Behind a robot's elbow a motor is fitted through a round mouth, which a flat cover then closes. The joint between housing and cover has to be sealed.

- Datum is the mouth's axis. The mouth is 120 mm across, and the machined face round it reaches at least 73 mm from the axis.
- The cover is a plain disc of 146 mm.
- Six M4 screws clamp it on a circle of 133 mm, the first 30° from horizontal.
- The motor must pass the mouth freely, so nothing may reach into it.
- The seal is opened at service and should go back on without adhesive.
- Coolant mist and dust outside, grease inside; IP54.
- 400 a year.

The cover and the mouth leave a land 13 mm wide, and the screw circle runs along its middle. I use all of it: a flat ring of 146 mm outside and 120 mm inside. With 4.2 mm holes there are 4.4 mm of rubber on each side of a screw, so the seal is not broken there and no separate washers are needed.

An O-ring would need a groove in the housing and would have to run inside the screws. A flat ring asks only for the faced end that is there anyway, and the screws hold it in place without adhesive.

The material is nitrile, for grease and coolant, 1.5 mm thick and meant to be squeezed to 1.2 mm. One stroke of a steel-rule die cuts it from sheet.

The model, in CadQuery:

```python
"""Elbow rear gasket, drawn flat on z = 0. The mouth's axis is at x = 0, y = 140, not at the origin; x is horizontal."""

import cadquery as cq

GASKET_T = 1.5  # flat gaskets, free and fitted

ELBOW_OFFSET = 140
J4 = (0, ELBOW_OFFSET)  # on the elbow housing
BARREL_R = 73
REAR_MOUTH_R = 60

SCREW_SIZE = 4
GASKET_HOLE = 0.2  # over the screws' size

result = (
    cq.Workplane("XY", origin=(*J4, 0))
    .circle(BARREL_R)
    .circle(REAR_MOUTH_R)
    .extrude(GASKET_T)
    .polarArray(66.5, 30, 360, 6)
    .circle((SCREW_SIZE + GASKET_HOLE) / 2)
    .cutThruAll()
)
```
